In the door latch of a lighting panelboard, a quarter turn of the handle has to shoot one flat bar 16 mm up and another 16 mm down, and this plate turns with the handle to drive them. It sits on an 8 mm square shaft with 1 mm corners, against a shoulder 7.4 from the door's inner face; the bars, 3 thick, lie between 4.2 and 7.2 and hang on 4 mm grooved pins pressed into the plate, and a latch tongue is clamped on its other face, pointing at right angles to the bars when shut. The handle can put 5 N m into the shaft, the door's frame begins 34.5 from the axis, the place is indoors of the seal, and 3,000 are needed a year.

Two bars must move equally and oppositely, so the plate carries a pin on each side of its axis. It is laser cut from 2 mm DC01, which needs no tool at 3,000 a year, and zinc plated. The pin holes are drilled in a jig, since grooved pins want a true bore.

The holes are 4 mm and lie 16 from the axis, so a quarter turn moves each bar by 16. When the latch is shut, both pins stand in line with their bars. A push on a bar's end then runs through the axis and can't turn the cam back.

If one bar jams while its pin is at full lever, it takes 5,000 / 16 = 313 N, or 313 / (4 × 2) = 39 MPa on the hole. But the bar pulls 2.7 from the plate's middle, and so tilts the pin with 313 × 2.7 = 845 N mm. If the pin's head takes none of this, it adds 6 × 845 / (4 × 2²) = 317 MPa at the hole's edges. The sum of 356 MPa is past the yield of DC01, which is 280 at most, and nearer shut the lever is shorter and the force higher still. A pin that is only pressed in could therefore work loose, so each pin's head is welded to the plate all round, ahead of the zinc plating; the pins are ordered unplated for this. The head is 7 across, and the bar pulls 3.7 from its seat. Even if the hole bears nothing, a weld with a throat of 1 takes 313 × 3.7 / (π × 3.5² × 1) = 30 MPa from the tilt and 313 / (π × 7 × 1) = 14 MPa from the pull. The sum of 44 MPa is under a third of the 140 at which the softest DC01 yields, so the weld also holds when a bar jams at a third of the full lever; only in the last 0.9 of the bar's travel could the force outgrow it. The weld stays 3 clear of the tongue, which is 16 wide. The 22.5 rim leaves 4.5 of metal outside each hole and clears the frame by 12. Two flats 38 apart trim the sides.

The square hole is 8.15, a close sliding fit on the shaft.

CAD program (CadQuery, mm):

```python
"""Latch cam. z = 0 is its face on the shaft's shoulder, 7.4 from the door's inner face; the tongue lies on the face at z = 2."""

import cadquery as cq

PLATE = 2
CAM_D, CAM_SMALL_D, CAM_THROW, CAM_PIN = 45, 42, 16, 4
SHAFT_SQUARE = 8
SQUARE_R = 1
SIDES = (1, -1)


def square_hole():
    side = SHAFT_SQUARE + 0.15
    return cq.Workplane("XY").box(side, side, 10).edges("|Z").fillet(SQUARE_R)


step = cq.Workplane("XY").center(5, 0).rect(CAM_D, CAM_D, centered=(False, True)).extrude(PLATE)

cam = (
    cq.Workplane("XY")
    .circle(CAM_D / 2)
    .extrude(PLATE)
    .cut(step)
    .union(cq.Workplane("XY").circle(CAM_SMALL_D / 2).extrude(PLATE))
    .intersect(cq.Workplane("XY").rect(CAM_SMALL_D - 4, CAM_D + 2).extrude(PLATE))
    .cut(square_hole())
    .faces(">Z")
    .workplane(origin=(0, 0, 0))
    .pushPoints([(0, side * CAM_THROW) for side in SIDES])
    .hole(CAM_PIN)  # the pins' heads lie on the face at z = 2, welded all round before the zinc plating
)

result = cam
```
